Five stacked gears, up to 15.7 mm across, run in this housing inside a sprinkler's riser, and water must pass beside them. Positions are from its lower plane and the riser's axis. A 2 mm shaft turns on the axis and ends 23.2 mm up; its gears end at 17.9 mm. A fixed 2 mm pin at (-6.6, 7.5) ends at 28.5 mm, its gears at 24.9 mm. An output gear, 11.8 mm across, turns at (0, 12) between 18.1 and 24.9 mm; its 8.8 mm hub leaves upward. Below lies a closing plate, 1.8 mm thick, with 2.45 mm holes at (-13.1, -3.8) and (11.5, 7.4). The deck's ring, 36.6 to 39.5 mm across, rests 27 mm up, with gaps 7.4 mm wide at 0° and 180°, free for 3 mm. The riser's bore narrows from 40.9 to 40.4 mm. The housing passes 50 N from the closing plate's rim, 37.1 to 40.5 mm across, up to the deck, and the output mesh pushes the pin sideways with 29 N. 200,000 a year.

One acetal moulding does three jobs: it houses the gears, leaves a water channel and passes the thrust. An outer ring, 0.2 mm clear of the riser, carries the 50 N to the deck. Inside it a chamber 22.6 mm wide holds the gears, and the ring closes its outer end. The rest of the ring's inside is open to the water. Everything is cored from below, with chamber walls from 1 mm at the mouth. All is drafted but the bores, the lugs and the boss above the roof, which are straight and at most 8.9 mm long.

The roof is 1.8 mm thick and clears the tallest gear by 0.3 mm. A boss carries the fixed pin's hole on above the roof, so the pin is held right beside the 29 N load. A second boss hangs down on the axis to 18.1 mm. It bears the shaft and ends 0.2 mm above the gears there.

Two studs of 2.4 mm pass through the closing plate and are heat staked, so they both locate and hold it. Two lugs, 7.1 mm wide, key the case into the deck's gaps against the gears' torque.

The model, in CadQuery:

```python
"""Gearbox case."""

from math import acos, atan2, cos, degrees, radians, sin
import cadquery as cq

DRAFT = 0.009  # half a degree, as a slope
TAPER = degrees(DRAFT)
PLAY = 0.1  # running clearance a side
GEAR_PLAY = 0.05  # the same in the gears' bearings
TIGHT = 0.04  # the fixed pin's hole is so much wider than the pin
CROWN_Z = 133.6
SEAL_T, WASHER_T, ARC_HUB_H, WEB_T, REVERSER_H, DECK_H, CASE_H, HOOD_H, PLATE_T = 1, 1.5, 3.8, 1.5, 18.4, 16, 27, 17, 1.8
WEB_Z = CROWN_Z - SEAL_T - WASHER_T - ARC_HUB_H
DECK_Z = WEB_Z - WEB_T - REVERSER_H
CASE_Z = DECK_Z - DECK_H - CASE_H
STATOR_Z = CASE_Z - HOOD_H
DECK_SEAT_R = 20.1
LAND = 3
STACK_PLAY = 0.2
STATOR_R = DECK_SEAT_R + (DECK_Z - LAND - STATOR_Z) * DRAFT - STACK_PLAY
CASE_R = STATOR_R - HOOD_H * DRAFT
HOOK_GAP = 7.4
MODULE = 0.5
SMALL = 10
LARGE = 30
OUTPUT = 22
STAGES = 5
LAYER = 3.6
OUTPUT_W = 6.8
PIN_D = 2
PIN_L = 32
PIN_Z = -3.5
CASE_STUD_D = 2.4
OUTPUT_Z = STAGES * LAYER + 0.1
CLUTCH_R = 4.45
PIVOT = cq.Vector(0, 12)


def polar(radius, angle):
    return cq.Vector(radius * cos(radians(angle)), radius * sin(radians(angle)))


def bearing(way):
    return degrees(atan2(way.y, way.x))


def beside(point, distance, radius, side):
    """The place that lies at a distance from a point and at a radius from the main axis."""
    apart = acos((radius**2 + point.Length**2 - distance**2) / (2 * radius * point.Length))
    return polar(radius, bearing(point) + side * degrees(apart))


PIN_AT = beside(PIVOT, MODULE * (SMALL + OUTPUT) / 2, MODULE * (SMALL + LARGE) / 2, 1)
CHAMBER_TURN = bearing(PIN_AT) - 17
CASE_STUDS = [polar(2, CHAMBER_TURN) + polar(side * 13.5, CHAMBER_TURN + 90) for side in (1, -1)]


def turned(*points):
    """A half section in (radius, height), turned about the main axis."""
    return cq.Workplane("XZ").polyline(points).close().revolve(360, (0, 0), (0, 1))


def pins(diameter, z0, z1, place=(0, 0)):
    """A round pin, or hole, from z0 up to z1."""
    return cq.Workplane(origin=(0, 0, z0)).pushPoints([place]).circle(diameter / 2).extrude(z1 - z0)


def spindle(diameter, length):
    """A drafted pin that hangs from z = 0."""
    return turned((0, 0), (diameter / 2, 0), (diameter / 2 - length * DRAFT, -length), (0, -length))


def stake_head(diameter):
    """The head that hangs from z = 0 once a stud has been heat staked."""
    return turned((0, 0), (diameter, 0), (0.55 * diameter, -0.6 * diameter), (0, -0.6 * diameter))


def chamber(height, taper, grow=0):
    """The room round the gears; the water passes outside it."""
    return (
        cq.Workplane()
        .pushPoints([polar(13, CHAMBER_TURN)])
        .slot2D(43 + 2 * grow, 22.6 + 2 * grow, CHAMBER_TURN)
        .extrude(height, taper=taper)
    )


lean, pin_top = CASE_H * DRAFT, PIN_Z + PIN_L + 0.3

stud = (
    spindle(4.2, CASE_H)
    .translate((0, 0, CASE_H))
    .union(spindle(CASE_STUD_D, PLATE_T))
    .union(stake_head(CASE_STUD_D).translate((0, 0, -PLATE_T)))
)
case = chamber(CASE_H, -TAPER, 1)
for place in CASE_STUDS:
    case = case.union(stud.translate(place))

# lugs that key it to the deck
lugs = (
    cq.Workplane(origin=(0, 0, CASE_H))
    .pushPoints([(18.9, 0), (-18.9, 0)])
    .rect(1.2, HOOK_GAP - 3 * PLAY)
    .extrude(2.5)
)

result = (
    case.cut(chamber(CASE_H - PLATE_T, TAPER))
    .intersect(pins(38, -CASE_H, CASE_H))
    .union(turned((18.5, 0), (CASE_R, 0), (CASE_R - lean, CASE_H), (18.5 - lean, CASE_H)))
    .union(spindle(4.8, CASE_H - OUTPUT_Z).translate((0, 0, CASE_H)))
    .cut(pins(PIN_D + 2 * GEAR_PLAY, 0, CASE_H))
    .union(pins(4.6, CASE_H, pin_top + 1.1, PIN_AT))
    .cut(pins(PIN_D + TIGHT, 0, pin_top, PIN_AT))
    .cut(pins(2 * (CLUTCH_R - OUTPUT_W * DRAFT + PLAY), 0, CASE_H, PIVOT))
    .union(lugs)
)
```
